Lens, camera and their tilt stage ride on this carriage, 1.5 kg in all, with the centre of mass up to 15 mm from the carriage's middle along the slide. It must travel at least 22.5 mm either way.

Heights are from the top of the slide's bed, and sideways places from the middle plane.

- Two 6 mm rods, 17.5 mm either side and 6 mm up. Dry plastic bushes run on them, 8 mm outside and 10 mm long, four in all.
- An M6 lead screw in the middle, 6 mm up, with a round nut 9 mm in diameter and 16 mm long.
- End blocks with inner faces 98 mm apart.
- The slide lies in a channel 50.6 mm wide, whose rims stand 12.5 mm up.
- On top comes a plate 60 mm square, which overhangs both rims. Its M4 screws lie 12 mm either way along the slide and 9 mm either way across, and enter 9.5 mm.

Clean room, no oil. We build 200 a year.

The carriage is a block of aluminium 6061-T6, 48 mm long and 50 mm wide, milled and reamed.

Length is a compromise. Between faces 98 mm apart, 22.5 mm of travel either way allows 53 mm at most. At 48 mm the travel is 25 mm, and the bushes' middles stand 19 mm either side of centre. The load's centre of mass, at 15 mm, stays between them, so its weight lifts no bush off its rod.

Each pair of bushes sits in one 8 mm bore that runs right through, which keeps the two in line. The nut has a 9 mm seat at one end, and a 7 mm bore clears the screw beyond it.

The main body tops out at 12.5 mm, level with the channel's rims. A plate laid there would rub on them. A raised seat, 36 mm long and 2.5 mm high, lifts it clear. The underside stays 0.5 mm above the bed. Four M4 threads go right through for the plate.

The model, in OpenSCAD:

```openscad
// Focus carriage.

$fn = 96;

axis = 6;
gap = 0.5;
top = 12.5;
bush = [6, 8, 10];
screw = 6;
nut = [9, 16];
width = 50;
carriage_l = 48;
pad = 2.5;
rod_y = 17.5;
load = [12, 9];

PAD_L = 36;  // raised seat of a carriage
THREAD_ROOM = 1;
LEAD_IN = 0.3;
REAM_STOCK = 0.2;
REAM_RUN_OUT = 0.6;
BOTH = [-1, 1];

half = carriage_l / 2;
eps = 0.01;

// A box centred in x and y, from z0 to z1.
module block(x, y, z0, z1) {
    translate([-x / 2, -y / 2, z0])
        cube([x, y, z1 - z0]);
}

// The hole cutters start at the face, z = 0, and go into the part along +z.
module drill(d, depth) {
    translate([0, 0, -eps])
        cylinder(d = d, h = depth + eps);
}

module lead_in(d) {
    translate([0, 0, -eps])
        cylinder(r1 = d / 2 + LEAD_IN + eps, r2 = d / 2 - LEAD_IN, h = 2 * LEAD_IN + eps);
}

// H7 hole with a lead-in.
module seat(d, depth) {
    drill(d, depth);
    lead_in(d);
}

// Blind seat; the pilot goes a little deeper.
module ream(d, depth) {
    seat(d, depth);
    drill(d - REAM_STOCK, depth + REAM_RUN_OUT);
}

module from_left(y = 0) {
    translate([-half, y, axis]) rotate([0, 90, 0]) children();
}

module from_right(y = 0) {
    translate([half, y, axis]) rotate([0, -90, 0]) children();
}

difference() {
    union() {
        block(carriage_l, width, gap, top);
        block(PAD_L, width, gap, top + pad);
    }

    for (j = BOTH) {
        from_left(j * rod_y) seat(bush[1], carriage_l + eps);
        from_right(j * rod_y) lead_in(bush[1]);
    }

    from_right() drill(screw + THREAD_ROOM, carriage_l + eps);
    from_left() ream(nut[0], nut[1]);

    for (i = BOTH, j = BOTH)
        translate([i * load[0], j * load[1], 0])
            drill(4, top + pad + eps);
}
```
